This rail guides and holds the left side of a drone's 5 kg slide-in battery, outdoors, with 60 needed a year. Measure inward from the side frame's inner face, up from the battery runner's middle, and aft from the aircraft's centre. The battery's side passes 13 mm in; its runner, 7.6 mm high, reaches to 6 mm from the frame and lies from -78 to 105 mm when home. A rubber buffer, 6 mm wide, 10 mm long and 6 mm high, is glued into the groove's front end; the runner squeezes it by 1.3 mm, which holds the battery back against its latch. The frame ends at 104 mm. M3 screws come through it at -75, 0 and 75 mm, and one through a bulkhead at -98 mm, 6.5 mm in. The battery's fixed plug, with M4 threads 12 mm above and below the runner's middle at -90.25 mm, is carried here too. Behind the battery a 3 mm thick, 12 mm wide finger latch pivots on an M4 screw, 3.5 mm in and 14.5 mm up, and swings from level to upright. The battery enters through the tail at 212 mm, often by gloved hands, and weighs up to 49 N on each rail at 2 g. A cuff in the tail, 20.6 mm high inside and from 206 to 212 mm, holds the rail's rear end.

Groove, plug post, latch post and stops in one piece suit nylon powder printing: no tool, and no assembly to align. The rail is 12.5 mm wide with a groove 8 mm high and 7 mm deep, which leaves the runner 0.4 mm in height and 0.5 mm at its tip. The groove's 3 mm lips carry 49 N over 183 mm. Even with the load at the lip's edge, 7 mm out, that is 49 x 7 / (183 x 3²/6) = 1.25 MPa.

The groove runs on to the tail, where it flares 3.5 mm up, down and sideways over the last 16 mm, so the battery finds its way in blind. At the front the rail grows to 34 mm high and takes the plug's two M4 screws. Behind the battery a 6 mm thick post carries the latch's pivot. A ledge holds the latch level when shut, and a stop holds it upright, 3.5 mm clear of the battery. Pockets in the back save powder and leave a 2 mm groove floor. Bores of 4 mm take melted-in M3 inserts.

The part in build123d (millimetres):

```python
"""Left rail. Its post carries the battery's plug."""

from functools import cache
from build123d import *

CLEAR = {2.5: 2.9, 3: 3.4, 4: 4.5}
BATTERY_SIZE = (186, 186, 82)
BATTERY_REAR = 105
RUNNER_FRONT = -78
BATTERY_FRONT = BATTERY_REAR - BATTERY_SIZE[1]
RAIL_W, RAIL_H, RAIL_FRONT, RAIL_REAR, GROOVE_H, GROOVE_DEPTH, RAIL_SCREWS, RAIL_END_SCREW = 12.5, 14, -98, 211.5, 8, 7, (-75, 0, 75), -6.5
RAIL_FLARE = 3.5
RAIL_FLARE_L = 16
RAIL_MOUTH_H = 20
RAIL_POCKETS = ((-68, -7), (7, 68), (82, 185))
LATCH_AT = (-3.5, 14.5)
LATCH_SIZE = (36, 12)
LATCH_T = 3
LATCH_WALL = 6
BUFFER_SIZE, BUFFER_SQUEEZE = (6, 10, 6), 1.3  # rubber at the grooves' ends holds the pack on the latches: squeezed 0.55 to 2.05, as rail and pack come
GROOVE_END = RUNNER_FRONT + BUFFER_SQUEEZE - BUFFER_SIZE[1]
LATCH_Y = BATTERY_REAR
MAIN_PLUG = (26, 14.5, 36)
MAIN_PLUG_GAP = 2
MAIN_PLUG_SCREW = 12
MAIN_POST_H = 34
MAIN_PLUG_Y = BATTERY_FRONT - MAIN_PLUG_GAP - MAIN_PLUG[1] / 2
ADD = Mode.ADD
CUT = Mode.SUBTRACT


def span(size, middle=0):
    return middle - size / 2, middle + size / 2


def facing(y):
    """The plane across the fuselage at y: its x is x, its y is z, and it looks forward."""
    return Plane.XZ.offset(-y)


def block(xs, ys, zs, mode=ADD):
    with Locations(tuple(sum(ends) / 2 for ends in (xs, ys, zs))):
        Box(*(abs(b - a) for a, b in (xs, ys, zs)), mode=mode)


def rods(d, places, start, end, mode=ADD, axis="Z"):
    """Cylinders along an axis; places are on the other two axes, in the order x, y, z."""
    middle, k = (start + end) / 2, "XYZ".index(axis)
    with Locations(*[(*p[:k], middle, *p[k:]) for p in places]):
        Cylinder(d / 2, abs(end - start), rotation=((0, 90, 0), (90, 0, 0), (0, 0, 0))[k], mode=mode)


def bores(d, places, start, end, axis="Z"):
    rods(d, places, start, end, CUT, axis)


def outline(points, plane=Plane.XY, corner=0, inset=0):
    twice_area = sum(a[0] * b[1] - b[0] * a[1] for a, b in zip(points, [*points[1:], points[0]]))
    with BuildSketch(plane) as sketch:
        Polygon(*(points if twice_area > 0 else points[::-1]), align=None)
        if inset:
            offset(amount=-inset, kind=Kind.INTERSECTION)
        if corner:
            fillet(sketch.vertices(), corner)
    return sketch.sketch


MAIN_PLUG_SCREWS = [(MAIN_PLUG_Y, z) for z in span(2 * MAIN_PLUG_SCREW)]  # from the groove's middle


@cache
def plain_rail():
    """The left one. Its back lies on x = 0 and its groove's middle on z = 0. It runs back to the tail's mouth, where it flares both ways."""
    flare, floor, (pivot, rise), half = RAIL_REAR - RAIL_FLARE_L, GROOVE_DEPTH - RAIL_W, LATCH_AT, LATCH_SIZE[1] / 2
    edge = [(RAIL_FRONT, RAIL_H / 2), (flare - 8, RAIL_H / 2), (flare, RAIL_MOUTH_H / 2), (RAIL_REAR, RAIL_MOUTH_H / 2)]
    post = (LATCH_Y + LATCH_T, LATCH_Y + LATCH_T + LATCH_WALL)
    with BuildPart() as rail:
        extrude(outline([*edge, *((y, -z) for y, z in reversed(edge))], Plane.YZ), -RAIL_W)
        block((-RAIL_W, floor), (GROOVE_END, RAIL_REAR), span(GROOVE_H), CUT)
        loft([outline([(x, z) for x, zs in ((-RAIL_W, span(GROOVE_H + 2 * grow)), (floor + grow, span(GROOVE_H + 2 * grow)[::-1])) for z in zs], facing(y))
              for y, grow in ((flare, 0), (RAIL_REAR, RAIL_FLARE))], mode=CUT)
        extrude(outline([(-RAIL_W, flare), (RAIL_FLARE - RAIL_W, RAIL_REAR), (-RAIL_W, RAIL_REAR)]), RAIL_MOUTH_H, both=True, mode=CUT)
        for ys in RAIL_POCKETS:
            block((floor + 2, 0), ys, span(GROOVE_H), CUT)
        bores(4, [(y, 0) for y in RAIL_SCREWS], floor, 0, "X")
        bores(4, [(RAIL_END_SCREW, 0)], RAIL_FRONT, RAIL_FRONT + 7, "Y")
        # The latch's post, the ledge that it lies on when shut, and its stop when open
        block((-RAIL_W, pivot + half + 2.5), post, (GROOVE_H / 2, rise + half + 2.5))
        block((-RAIL_W, pivot - half), (LATCH_Y, post[0]), (RAIL_H / 2, rise - half))
        block((pivot + half, pivot + half + 2.5), (LATCH_Y, post[0]), (rise + 2.5, rise + half + 2.5))
        bores(CLEAR[4], [LATCH_AT], *post, "Y")
    return rail.part


with BuildPart() as rail:
    add(plain_rail())
    for side in (-1, 1):
        block((-RAIL_W, 0), (RAIL_FRONT, BATTERY_FRONT - MAIN_PLUG_GAP), (side * RAIL_H / 2, side * MAIN_POST_H / 2))
    bores(CLEAR[4], MAIN_PLUG_SCREWS, -RAIL_W, 0, "X")

result = rail.part
```
